A small hand-turned stopcock shuts the air to one finger of a therapy glove. This part seals between its body and its turning plug. The datum is the point where the plug's axis crosses the air way.

- Pocket in the body: 7 mm long, centred on the datum, at its bottom 6.6 mm round with two flats 6 mm apart, widening upward at 0.5 degrees a side. The air way runs parallel to the flats, 2 mm wide.
- Plug: 4.6 mm at the datum, with the same taper, entering from above. It has a 2 mm cross hole and makes a quarter turn.
- It must seal from 60 kPa of vacuum to 100 kPa of pressure, with no grease.
- The handle must stay where it is put, yet turn with two fingers: 35 to 70 N mm.
- It must not turn with the plug. Above the pocket a 5.8 mm shoulder of the plug stands 0.2 mm off, with 0.9 mm of free height round it.
- Yearly need: 100,000.

Sealing dry and holding the handle by friction both call for a soft sleeve under squeeze. I mould it in liquid silicone.

The outside follows the pocket, and its two flats stop it turning. The bore is 4.2 mm at the middle with the plug's own taper, so the plug squeezes the wall by 0.2 mm between the end flares: a sixth of its 1.2 mm, or about a fifth of the 0.9 mm at the flats. I expect that to give the 35 to 70 N mm asked for; first parts have to prove it.

Both ends flare to 5.2 mm over 1.3 mm. The upper flare lets the plug start without catching the edge, and the squeezed rubber can swell into the free height above. Between the flares is a 4.4 mm land. The cross hole is 2.2 mm, slightly more than the 2 mm air way, so the rubber does not cover it. That leaves 1.1 mm of seal above and below the hole. Two pins form the hole in the mould.

The model, in CadQuery:

```python
"""Stopcock liner. As moulded. The plug goes in dry and squeezes its wall by a sixth, which is meant to hold the handle with 35 to 70 N mm; first parts have to prove it."""

from math import radians, tan
import cadquery as cq

PLUG_D = 4.6
PLUG_TAPER = 0.5
LINER_D, LINER_FLATS, LINER_BORE, LINER_L, LINER_HOLE = 6.6, 6, 4.2, 7, 2.2
LINER_FLARE = 5.2
LINER_LEAD = 1.3


def plug_radius(z):
    return PLUG_D / 2 + z * tan(radians(PLUG_TAPER))


def liner_room():
    """Its two flats keep the liner from turning."""
    growth = LINER_L * tan(radians(PLUG_TAPER))
    bottom, top = (
        cq.Sketch().circle(LINER_D / 2 + g).rect(LINER_FLATS + 2 * g, 2 * LINER_D, mode="i")
        for g in (0, growth)
    )
    return (
        cq.Workplane("XY", origin=(0, 0, -LINER_L / 2))
        .placeSketch(bottom, top.moved(cq.Location((0, 0, LINER_L))))
        .loft()
    )


end = LINER_L / 2
land = [(plug_radius(z) - (PLUG_D - LINER_BORE) / 2, z) for z in (LINER_LEAD - end, end - LINER_LEAD)]
bore = (
    cq.Workplane("XZ")
    .polyline([(0, -end), (LINER_FLARE / 2, -end), *land, (LINER_FLARE / 2, end), (0, end)])
    .close()
    .revolve(360, (0, 0, 0), (0, 1, 0))
)
cross_hole = cq.Workplane("XZ").circle(LINER_HOLE / 2).extrude(LINER_D, both=True)

result = liner_room().cut(bore).cut(cross_hole)
```
